A tray carries a robot's power electronics and spreads their heat; loaded with units up to 64 mm tall, it must slide in through a side opening 304 mm wide and 86 mm high. From its centre (x, y, mm), M5 screws hold it to the floor at (±139, ±204), and units stand on pairs of M4 feet: along x, drivers (±66, ±204) ±60, relays (±74, ±145) ±28, converters (−88, ±87) ±45, fuses (92, 87) ±44, contactor (100, −92) ±28, resistor (108, −46) ±30; along y, supply (2, 87) ±33, safety relay (12, −78) ±50. Below, braking resistors of 150 W at (±73, ±145) have feet 58 x 37 apart and 4 mm leads rising at (±9, ±145), a 36 mm battery plug rises at (60, 0), a circuit board needs M3 posts at x −130, −80, −30 and y ±40, and 200 trays are made a year.

Heat and threads set the thickness. A flat plate of 5 mm aluminium 5052 carries heat sideways from the drivers and resistors, and is thick enough to be tapped M4, so the units need no nuts that would be out of reach once the tray is in.

The plate is 296 x 496 mm with 8 mm corners. That leaves 4 mm on each side of the opening, and 5 mm of plate plus the tallest unit take 69 of its 86 mm. It has no folded rim, so it lies flat on the floor.

The laser cuts the outline, the 5.5 mm holes for the floor screws, a 42 mm hole with room for a grommet round the battery plug, and four 8 mm holes for the resistors' leads. The feet's threads and the 4.2 mm holes for press-in posts are drilled in a jig, because they need truer walls than a laser leaves. The metal stays bare where the units bear on it.

The model, in FreeCAD:

```python
"""Electronics tray. Spreads the heat of the drivers, and of the braking resistors that hang under it in the open air"""

import FreeCAD as App
import Part
from FreeCAD import Vector

CLEAR = {3: 3.4, 4: 4.5, 5: 5.5, 6: 6.6}  # ISO 273 medium
TRAY, TRAY_T = (296, 496), 5
TRAY_SCREWS = [(sx * 139, sy * 204) for sx in (-1, 1) for sy in (-1, 1)]
DRIVER_AT, BRAKE_RELAY_AT, RESISTOR_AT, CONVERTER_AT = (66, 204), (74, 145), (73, 145), (-88, 87)
CONTACTOR_AT, FUSES_AT, CONTROL_SUPPLY_AT, SAFETY_RELAY_AT, PRECHARGE_AT = (100, -92), (92, 87), (2, 87), (12, -78), (108, -46)
DRIVER, BRAKE_RELAY, CONVERTER, CONTROL_SUPPLY = (110, 76, 32, 60), (44, 34, 30, 28), (78, 74, 32, 45), (56, 40, 22, 33)
CONTACTOR, FUSES, SAFETY_RELAY, PRECHARGE = (42, 42, 46, 28), (78, 70, 26, 44), (90, 24, 56, 50), (50, 20, 15, 30)
RESISTOR_FEET = (58, 37)
RESISTOR_LEAD = (9, 18)
GROMMET_AT = (60, 0)
GROMMET_HOLE = 42
LEAD_GROMMET_HOLE = 8
CONTROLLER_AT = (-80, 0)
STANDOFF_D = 4.2
CONTROLLER_HOLES = [(x, y) for x in (-50, 0, 50) for y in (-40, 40)]
SIDES = (-1, 1)

CORNER_SIGNS = [(sx, sy) for sx in SIDES for sy in SIDES]
DRIVERS, BRAKE_RELAYS, RESISTORS = [[(sx * x, sy * y) for sx, sy in CORNER_SIGNS] for x, y in (DRIVER_AT, BRAKE_RELAY_AT, RESISTOR_AT)]
CONVERTERS = [(CONVERTER_AT[0], s * CONVERTER_AT[1]) for s in SIDES]
UNIT_FEET = [(x + s * unit[3], y) for unit, places in (
    (DRIVER, DRIVERS), (BRAKE_RELAY, BRAKE_RELAYS), (CONVERTER, CONVERTERS),
    (CONTACTOR, [CONTACTOR_AT]), (FUSES, [FUSES_AT]), (PRECHARGE, [PRECHARGE_AT])) for x, y in places for s in SIDES]
# the control supply and the safety relay stand along y
UNIT_FEET += [(x, y + s * unit[3]) for unit, (x, y) in (
    (CONTROL_SUPPLY, CONTROL_SUPPLY_AT), (SAFETY_RELAY, SAFETY_RELAY_AT)) for s in SIDES]
RESISTOR_SCREWS = [(x + sx * RESISTOR_FEET[0] / 2, y + sy * RESISTOR_FEET[1] / 2) for x, y in RESISTORS for sx, sy in CORNER_SIGNS]
TRAY_FEET = UNIT_FEET + RESISTOR_SCREWS
LEAD_GROMMETS = [(sx * RESISTOR_LEAD[0], sy * RESISTOR_AT[1]) for sx, sy in CORNER_SIGNS]
STANDOFFS = [(CONTROLLER_AT[0] + x, CONTROLLER_AT[1] + y) for x, y in CONTROLLER_HOLES]

tray = Part.makeBox(TRAY[0], TRAY[1], TRAY_T, Vector(-TRAY[0] / 2, -TRAY[1] / 2, 0))
tray = tray.makeFillet(8, [e for e in tray.Edges if e.BoundBox.ZLength > TRAY_T / 2])

holes = []
for places, d in ((TRAY_SCREWS, CLEAR[5]), (TRAY_FEET, 4), (STANDOFFS, STANDOFF_D), ([GROMMET_AT], GROMMET_HOLE), (LEAD_GROMMETS, LEAD_GROMMET_HOLE)):
    for x, y in places:
        holes.append(Part.makeCylinder(d / 2, TRAY_T + 2, Vector(x, y, -1)))
tray = tray.cut(holes)

result = tray
Part.show(result)
```
